- Left half (+y) of a mist head's upper front. With its mirror half it forms the outside, the mist's way up and the mouth. Datum: pole axis at the head's underside, +x forward.
- Outer form: side at y = 39 + 0.07z, nose at x = 111 + 0.39z.
- Meets the lower shell at z = 183, the rear cover at x = 1 - 0.0105z (-0.9 to -2.5 along this part) and the other half at y = 0; a separate roof covers it above z = 330 at x = 0, rising to 360 at x = 222.
- The lower shell (back from x = 98) laps 3 mm over it. The rear cover (from z = 192 up) laps over it forward from x = -4, which is 2.7 mm at the foot and 1.3 at the top. Both skins are 0.9 mm.
- Mist comes up through the chamber lid at (134, 0), z = 164 to 170: bore 40.6 mm, with an O-ring 40 x 2 in a groove of 43.1.
- Dry blower behind: to x = 88 and z = 249.
- Frame shelf at z = 320, M4 at (12, 43). Roof screw, 2.9 mm, at x = 123, z = 366.
- Condensed water must run back; the joint must be mist-tight.
- 300 a year.

The mist's way bends forward to the mouth, so no core could leave a whole shell. Split at y = 0, each half opens sideways, and 0.6 degrees of draft releases it. It is moulded in ABS, which takes solvent cement, with 2 mm walls.

One inner wall separates mist from blower. It starts at x = 104, leans forward and curves over to the mouth; on the mist's side, the curve's ends are blended with a radius of 20 mm.

Below, half a spout of 40 mm outside and 34 inside enters the lid. The gap of 1.55 mm squeezes the O-ring by 22 %. The spout's end is coned to 38.4 so that it doesn't cut the ring. The floor round it is a shallow cone, which falls 4 degrees toward the spout from all sides, so the water runs back down the spout. A floor that fell only toward the centre plane would be level fore and aft, and water would stand in the 26 mm ahead of the bore and the 13 mm behind it. The cone's front end lies 1.9 mm above the bore's edge and its rear end 0.9. Its draft starts from nothing at the joint and passes 0.6 degrees within 7 mm; it still releases, because the floor rises all the way outward. The other half's designer is asked for the same cone, with the joint's rebate along it.

Along the joint, on the mist's side, a tongue 2 mm deep and 0.9 thick enters the other half and holds the cement. A lug, forked so that the core can leave sideways, takes the shelf's screw, and a boss takes the roof's.

CAD program (build123d, mm):

```python
"""Upper shell left. The blue top is the separate roof, and the bulkhead is the frame with the shelf."""

from functools import cache
from math import cos, radians, sqrt, tan
from build123d import *

CLEAR = {3: 3.4, 4: 4.5, 6: 6.6}  # clearance holes by thread, ISO 273 medium
PILOT_D, BOSS_D = 2.3, 6.5  # for 2.9 thread-forming screws
HEAD_H = 400
HEAD_HALF, HEAD_CREASE, HEAD_NOSE, HEAD_REAR = 39, 92, 111, -60.5
SIDE_LEAN, CREASE_LEAN, NOSE_LEAN = 4, 18.5, 21.5
HEAD_CORNER = 10
HEAD_BLEND = 10
WALL = 2
TOP_WALL = 2
DRAFT = 0.6
SEAM_GAP = 0.3
SEAM_X, SEAM_Z = 1, 183
INSIDE_R = 1  # where the mouldings' walls meet
LAP = 3
LAP_SKIN = 0.9
LAP_PLAY = 0.2
JOINT_DEPTH = 2
JOINT_T = 0.9
LIP_X = 222
LIP_Z = 360
LIP_SLANT = 43
HOOD_BOW = 26
TOP_SEAM_SLOPE, ROOF_SLOPE, HOOD_SLOPE, ROOF_KINK_X, ROOF_KINK_Z = 7.7, 14, 4, 139, 395
TOP_LEAN = 1  # the top's sides lean in, so that it leaves its mould
TOP_SCREW_X, TOP_SCREW_Z, TAIL_SCREW_Z = 123, 366, 333
CHEEK_X = 114
PANEL_TOP = 189
CHIMNEY_FOOT_X, CHIMNEY_KNEE, CHIMNEY_TOP_X = 104, (134, 342), 178
CHIMNEY_BLEND = 20  # at both ends of its bend
HOOD_STEP_X, HOOD_STEP_LEAN = 175, 5  # the bend's back ends in a low step, on which the mould's halves shut
SPOUT_X, SPOUT_D, SPOUT_Z, SKIRT_Z = 134, 40, 159, 178
FUNNEL_FALL = 4  # of the chimney's floor, toward the spout from all sides
SPOUT_WALL, SPOUT_TIP_D, SPOUT_LEAD = 3, 38.4, 2.5  # its coned end finds the lid's bore and opens the O-ring
BULKHEAD_H = 320
LUG_X, LUG_Y, LUG_W, LUG_T = 12, 43, 22, 3  # the upper shell's lugs
X, Y, Z = Vector(1, 0, 0), Vector(0, 1, 0), Vector(0, 0, 1)
DOWN = (Align.CENTER, Align.CENTER, Align.MAX)
FAR = 600  # beyond every piece


def slope(degrees):
    return tan(radians(degrees))


def bow_radius(half, bow):
    return (half**2 + bow**2) / (2 * bow)


def d_plan(z, rear, half, crease, nose, inset=0, lean=0, corner=0, blend=0):
    """A level section with flat sides and a round nose, drawn in by inset; lean is the nose's, in degrees."""
    r = bow_radius(half, nose - crease)
    centre, r, half, rear = nose - r, r - inset / cos(radians(lean)), half - inset, rear + inset
    crease = centre + sqrt(r**2 - half**2)
    with BuildSketch(Plane.XY.offset(z)) as plan:
        with BuildLine():
            Polyline((crease, half), (rear, half), (rear, -half), (crease, -half))
            ThreePointArc((crease, -half), (centre + r, 0), (crease, half))
        make_face()
        if blend:
            fillet(plan.vertices().filter_by_position(Axis.X, crease - 0.1, crease + 0.1), blend - inset)
        if corner:
            fillet(plan.vertices().group_by(Axis.X)[0], corner - inset)
    return plan.sketch


def between(*sections):
    with BuildPart() as body:
        loft(sections, ruled=True)
    return body.part


def across(*points):
    """A side outline (x, z), carried right across the product."""
    with BuildPart() as prism:
        with BuildSketch(Plane.XZ):
            Polygon(*points, align=None)
        extrude(amount=FAR / 4, both=True)
    return prism.part


def drawn(sketch, way, depth, angle=DRAFT):
    """A sketch, extruded that way with draft: it narrows as it goes."""
    with BuildPart() as prism:
        extrude(sketch, amount=depth, dir=way)
        draft([f for f in prism.faces() if abs(f.normal_at().dot(way)) < 0.5], Plane(sketch.faces()[0].center(), z_dir=way), angle)
    return prism.part


def edges_on(body, plane):
    """The edges that lie in a plane."""
    return body.edges().filter_by(lambda e: all(abs(plane.to_local_coords(e @ u).Z) < 0.01 for u in (0, 0.5, 1)))


def head_half(z):
    return HEAD_HALF + z * slope(SIDE_LEAN)


def head_crease(z):
    return HEAD_CREASE + z * slope(CREASE_LEAN)


def head_nose(z):
    return HEAD_NOSE + z * slope(NOSE_LEAN)


def head_rear(z):
    return HEAD_REAR - z * slope(DRAFT)


def seam_x(z):
    """The upright seam between the front shells and the rear cover."""
    return SEAM_X - z * slope(DRAFT)


def top_seam_z(x):
    """The sloping seam under the blue top."""
    return LIP_Z - (LIP_X - x) * slope(TOP_SEAM_SLOPE)


def roof_z(x):
    return ROOF_KINK_Z + (x - ROOF_KINK_X) * slope(ROOF_SLOPE if x < ROOF_KINK_X else HOOD_SLOPE)


@cache
def head_body(inset=0):
    """The head's sides and nose, running out past all seams."""
    return between(*(d_plan(z, 2 * HEAD_REAR, head_half(z), head_crease(z), head_nose(z), inset, NOSE_LEAN, blend=HEAD_BLEND) for z in (-10, HEAD_H + 10)))


def top_side(side):
    """The outer face of the blue top's side, with its origin at the screw."""
    seam = top_seam_z(TOP_SCREW_X)
    along, up = Vector(1, side * slope(TOP_SEAM_SLOPE) * slope(SIDE_LEAN), slope(TOP_SEAM_SLOPE)), Vector(0, -side * slope(TOP_LEAN), 1)
    return Plane(Vector(TOP_SCREW_X, side * head_half(seam), seam) + up * (TOP_SCREW_Z - seam), along, up.cross(along) * side)


def top_back():
    """The outer face of the blue top's back, with its origin at the screw."""
    seam = top_seam_z(HEAD_REAR)
    return Plane((head_rear(seam) + (TAIL_SCREW_Z - seam) * slope(TOP_LEAN), 0, TAIL_SCREW_Z), -Y, Vector(-1, 0, slope(TOP_LEAN)))


@cache
def top_walls(inset=0):
    """All that lies within the blue top's sides and back."""
    with BuildPart() as body:
        with Locations((0, 0, LIP_Z)):
            Box(FAR, FAR / 4, FAR / 4)
        for face in (top_side(-1), top_side(1), top_back()):
            split(bisect_by=face.offset(-inset), keep=Keep.BOTTOM)
        fillet([e for e in body.edges() if e.center().X < 0 and e.length > FAR / 4 - 1], HEAD_CORNER - inset)
    return body.part


def behind_mouth(back=0):
    """All that lies behind the outlet's slanted, bowed front."""
    r, wide = bow_radius(head_half(LIP_Z), HOOD_BOW), head_half(HEAD_H) + 2
    tip = lambda z: LIP_X + HOOD_BOW - back - (z - LIP_Z) / slope(LIP_SLANT)
    return between(*(d_plan(z, -FAR / 2, wide, tip(z) - r + sqrt(r**2 - wide**2), tip(z)) for z in (LIP_Z - 70, HEAD_H + 8)))


def side_outline(*runs):
    """An outline on the centre plane. A run is a corner (x, z) or an arc (start, middle, end)."""
    with BuildSketch(Plane.XZ) as outline:
        with BuildLine():
            ends = [(run[0], run[-1]) if len(run) == 3 else (run, run) for run in runs]
            for run, (_, end), (start, _) in zip(runs, ends, ends[1:] + ends[:1]):
                if len(run) == 3:
                    ThreePointArc(*run)
                Line(end, start)
        make_face()
    return outline.sketch


def sideways(*runs):
    """A side outline, drawn from the centre plane toward +y with draft."""
    return drawn(side_outline(*runs), Y, head_half(HEAD_H) + 5)


def within(inset, *outline):
    """A side outline, carried across the head to inset from its sides."""
    with BuildPart() as slab:
        add(head_body(inset))
        add(across(*outline), mode=Mode.INTERSECT)
    return slab.part


LAP_INSET = LAP_SKIN + LAP_PLAY
LAP_HIGH = PANEL_TOP + WALL + 1
LAP_FRONT = CHIMNEY_FOOT_X - 3 * TOP_WALL


def funnel_z(r, z):
    """The height of the chimney's floor at r from the spout's axis; at the bore's edge it is z."""
    return z + (r - SPOUT_D / 2 + SPOUT_WALL) * slope(FUNNEL_FALL)


def over_funnel(z):
    """All that lies above the chimney's floor, a shallow cone round the spout; its tip, which falls within the bore, is cut off."""
    tip = 0.5
    with BuildPart() as body:
        with BuildSketch(Plane((SPOUT_X, 0, 0), -Y, -X)):
            Polygon((0, funnel_z(tip, z)), (tip, funnel_z(tip, z)), (FAR, funnel_z(FAR, z)), (0, funnel_z(FAR, z)), align=None)
        revolve(axis=Axis((SPOUT_X, 0, 0), Z))
    return body.part


def hood_z(x):
    """The hood lies just under the blue top's roof."""
    return roof_z(x) - TOP_WALL - SEAM_GAP


def chimney_foot(t, z):
    """A point on the straight run of the chimney's back wall, t behind the face that the mist sees."""
    knee_x, knee_z = CHIMNEY_KNEE
    return (CHIMNEY_FOOT_X - t + (z - SKIRT_Z) * (knee_x - CHIMNEY_FOOT_X) / (knee_z - SKIRT_Z), z)


def chimney_back(t, low):
    """The chimney's back wall, from the hood down to the height low."""
    x, z = CHIMNEY_KNEE
    bend = ((CHIMNEY_TOP_X, hood_z(CHIMNEY_TOP_X) - TOP_WALL + t), (x + 15 - 0.8 * t, z + 33 + 0.6 * t), (x - t, z))
    return [bend, chimney_foot(t, low)]


def upper_room(outline, blends, walls):
    """A room within a side outline, which is blended at these corners; the room's corners along its walls are rounded."""
    with BuildSketch(Plane.XZ) as section:
        add(Plane.XZ.to_local_coords(side_outline(*outline)))
        fillet([section.vertices().sort_by_distance(corner)[0] for corner in blends], CHIMNEY_BLEND)
    with BuildPart() as room:
        add(drawn(section.sketch, Y, head_half(HEAD_H) + 5))
        add(walls, mode=Mode.INTERSECT)
        skin = walls.shell()
        fillet(room.edges().filter_by(lambda e: e.center().Y > 1 and skin.distance_to(e @ 0.5) < 0.01), INSIDE_R)
    return room.part


@cache
def upper_shell_blank():
    """The left half of the upper shell, with the outlet's hood and the spout."""
    front, low = head_nose(HEAD_H), top_seam_z(0) - 10
    with BuildPart() as hood:  # its cheeks lie under the blue top; its front edge is the white lip
        add(sideways((CHEEK_X, low), (front, low), *[(x, hood_z(x)) for x in (front, ROOF_KINK_X, CHEEK_X)]))
        add(top_walls(TOP_WALL + SEAM_GAP), mode=Mode.INTERSECT)
        add(behind_mouth(), mode=Mode.INTERSECT)
    with BuildPart() as blank:
        add(sideways((seam_x(SEAM_Z), SEAM_Z), (front, SEAM_Z), (front, LIP_Z + 0.5), (LIP_X, LIP_Z + 0.5), (seam_x(top_seam_z(0)), top_seam_z(0) + 0.3)))
        add(hood.part)
        add(head_body(), mode=Mode.INTERSECT)
        with BuildPart():  # the lips along its back and its foot
            for (rear, low), (front, high) in (((seam_x(LAP_HIGH) - LAP, LAP_HIGH), (LAP, top_seam_z(0) - LAP)), ((2 * LAP, SEAM_Z - LAP), (LAP_FRONT, SEAM_Z + LAP))):
                add(sideways((rear, low), (front, low), (front, high), (rear, high)))
            add(head_body(LAP_INSET), mode=Mode.INTERSECT)
        with BuildPart() as funnel:  # it drops into the lower shell
            add(within(WALL + SEAM_GAP, (LAP_FRONT, SPOUT_Z), (FAR, SPOUT_Z), (FAR, SEAM_Z + 4), (LAP_FRONT, SEAM_Z + 4)))
            add(over_funnel(SKIRT_Z), mode=Mode.INTERSECT)
            with BuildSketch(Plane((SPOUT_X, 0, SPOUT_Z), -Y, -X)):
                high = SEAM_Z - SPOUT_Z + 1
                Polygon((0, 0), (SPOUT_TIP_D / 2, 0), (SPOUT_D / 2, SPOUT_LEAD), (SPOUT_D / 2, high), (0, high), align=None)
            revolve(axis=Axis((SPOUT_X, 0, 0), Z))
            fillet(edges_on(funnel, Plane.XY.offset(funnel_z(SPOUT_D / 2, SKIRT_Z))), INSIDE_R)  # the spout's root
            split(bisect_by=Plane.XZ, keep=Keep.BOTTOM)
    return blank.part


@cache
def upper_shell_room():
    """The mist chimney in front, and the dry room for the blower behind it."""
    front, behind, above = head_nose(HEAD_H) + 5, 2 * HEAD_REAR + 5, HEAD_H + 8
    ledge = SEAM_Z + WALL
    (dry_bend, dry_foot), (wet_bend, wet_foot) = chimney_back(TOP_WALL, SPOUT_Z), chimney_back(0, ledge)
    dry = [(CHIMNEY_TOP_X, above), dry_bend, dry_foot, (behind, SPOUT_Z), (behind, above)], dry_bend[2:]
    wet = [wet_bend, wet_foot, (front, ledge), (front, hood_z(front) - TOP_WALL)], wet_bend[::2]
    with BuildPart() as step:  # the wall steps in where the top overlaps it
        add(across((CHEEK_X, top_seam_z(CHEEK_X) - 3), (front, top_seam_z(front) - 3), (front, above + 1), (CHEEK_X, above + 1)))
        add([upper_room(*shape, top_walls(2 * TOP_WALL + SEAM_GAP)) for shape in (dry, wet)], mode=Mode.SUBTRACT)
    with BuildPart() as room:
        add(upper_room(*dry, head_body(WALL)))
        split(bisect_by=Plane((HOOD_STEP_X, 0, 0), z_dir=(1, slope(HOOD_STEP_LEAN), 0)), keep=Keep.BOTTOM)
        add(upper_room(*wet, head_body(WALL)))
        add(step.part, mode=Mode.SUBTRACT)
        with BuildPart() as funnel:
            add(sideways(chimney_foot(0, ledge + 5), chimney_foot(0, SPOUT_Z), (front, SPOUT_Z), (front, ledge + 5)))
            add(head_body(2 * WALL + SEAM_GAP), mode=Mode.INTERSECT)
            add(over_funnel(SKIRT_Z + WALL), mode=Mode.INTERSECT)
            fillet(funnel.edges().filter_by(lambda e: e.center().Y > 1 and e.center().Z < ledge + 4), INSIDE_R)
        with Locations((SPOUT_X, 0, SPOUT_Z - 1)):
            Cylinder(SPOUT_D / 2 - SPOUT_WALL, SEAM_Z - SPOUT_Z + 2, arc_size=180, align=(Align.CENTER, Align.MIN, Align.MIN))
        with BuildSketch(Plane.XZ.offset(-head_half(BULKHEAD_H)), mode=Mode.PRIVATE) as root:  # a forked lug, which the bulkhead's shelf carries
            with Locations((LUG_X, BULKHEAD_H + LUG_T / 2 - 0.1)):
                Rectangle(LUG_W, LUG_T)
        with BuildPart(mode=Mode.SUBTRACT):
            add(drawn(root.sketch, -Y, head_half(BULKHEAD_H) - LUG_Y + 5))
            with Locations((LUG_X, LUG_Y, BULKHEAD_H)):
                Hole(CLEAR[4] / 2, 2 * WALL)
                Box(CLEAR[4], LUG_W, 4 * WALL, align=(Align.CENTER, Align.MAX, Align.CENTER), mode=Mode.SUBTRACT)
        with Locations(top_side(1).offset(-TOP_WALL - 1).location):  # boss for the top's screw
            Cone(BOSS_D / 2 - 0.2, BOSS_D / 2, 7, align=DOWN, mode=Mode.SUBTRACT)
    return room.part


def joint_face(solid):
    """The faces of a half that lie on the centre plane."""
    return [face for face in solid.faces().filter_by(GeomType.PLANE) if face.bounding_box().max.Y < 0.001]


def mist_way(out):
    """The section of chimney, funnel and spout on the centre plane, grown by out."""
    nose = lambda z, inset: (head_nose(z) - (inset - out) / cos(radians(NOSE_LEAN)), z)
    low, ledge, bore, front = SKIRT_Z + WALL - out, SEAM_Z + WALL - out, SPOUT_D / 2 - SPOUT_WALL + out, head_nose(HEAD_H)
    back_z, bore_z, front_z = [funnel_z(abs(x - SPOUT_X), low) for x in (CHIMNEY_FOOT_X, SPOUT_X + bore, nose(low, 2 * WALL + SEAM_GAP)[0])]  # along the floor
    spout = [(SPOUT_X + side * bore, z) for side, z in ((-1, bore_z), (-1, SPOUT_Z - 1), (1, SPOUT_Z - 1), (1, bore_z))]
    funnel_front = [nose(z, 2 * WALL + SEAM_GAP) for z in (front_z, ledge)]
    return side_outline(*chimney_back(out, back_z), *spout, *funnel_front, nose(ledge, WALL), nose(LIP_Z + 5, WALL), (front, hood_z(front) - TOP_WALL + out))


@cache
def joint_tongue():
    """The left half's tongue, on the wet side of every wall that the halves share."""
    with BuildPart() as tongue:
        extrude(joint_face(upper_shell_blank() - upper_shell_room()), amount=JOINT_DEPTH, dir=-Y)
        extrude(mist_way(JOINT_T), amount=JOINT_DEPTH, dir=-Y, mode=Mode.INTERSECT)
    return tongue.part


with BuildPart() as shell:
    add(upper_shell_blank())
    add(upper_shell_room(), mode=Mode.SUBTRACT)
    add(joint_tongue())
    with Locations(top_side(1).location):
        Hole(PILOT_D / 2, 12)

result = shell.part
```
